A roller conveyor's side frame stands on legs, and this part joins the top of a leg to the frame.

- The leg is a steel box section, 60 x 40 mm with 4 mm walls, closed at its foot. The leg and this part become one piece, which is heated afterwards, so the air inside must get out.
- The frame is 40 mm wide and runs along the leg's 60 mm side, centred on it. Its flat underside has an M6 thread 48 mm from the leg's middle, 9 mm deep.
- A fitter drives that screw from below, beside the leg.
- Load: about 1 kN down.
- Nothing may stand out past the frame's sides.
- Needed: 480 a year.

The leg is steel and has to become one piece with its cap, so the cap is laser-cut from 6 mm S235 and welded on. It stays flat and needs no bending.

It covers the leg's end and runs on to one side as a tongue, 90 mm long in all. The screw hole, 6.6 mm, sits 18 mm outside the leg's wall. That leaves 13 mm between the wall and an M6 cap head for the weld and the key. The plate ends 12 mm past the hole's centre.

The width is 40 mm, the same as the leg and the frame, so the plate doesn't stand out. A weld bead along these flush sides would, so it is ground flush there; the fillet under the tongue stays whole. The load goes straight down into the leg's walls, and the tongue only holds the frame in place.

A 10 mm hole over the leg's middle lets hot air escape.

CAD program (OpenSCAD, mm):

```openscad
// Leg cap.

$fn = 96;

foot_t = 6;
leg = [60, 40];
leg_bolt = 48;
clear_6 = 6.6;  // ISO 273, medium
vent = 10;
corner_r = 3;
eps = 0.01;

module oblong(u0, u1, v0, v1, radius) {
    translate([u0 + radius, v0 + radius])
        offset(r = radius)
            square([u1 - u0 - 2 * radius, v1 - v0 - 2 * radius]);
}

module hole(diameter, point = [0, 0]) {
    translate([point[0], point[1], -foot_t - eps])
        cylinder(d = diameter, h = foot_t + 2 * eps);
}

difference() {
    translate([0, 0, -foot_t])
        linear_extrude(foot_t)
            oblong(-leg[0] / 2, leg_bolt + 12, -leg[1] / 2, leg[1] / 2, corner_r);
    hole(clear_6, [leg_bolt, 0]);
    hole(vent);  // vent
}
```
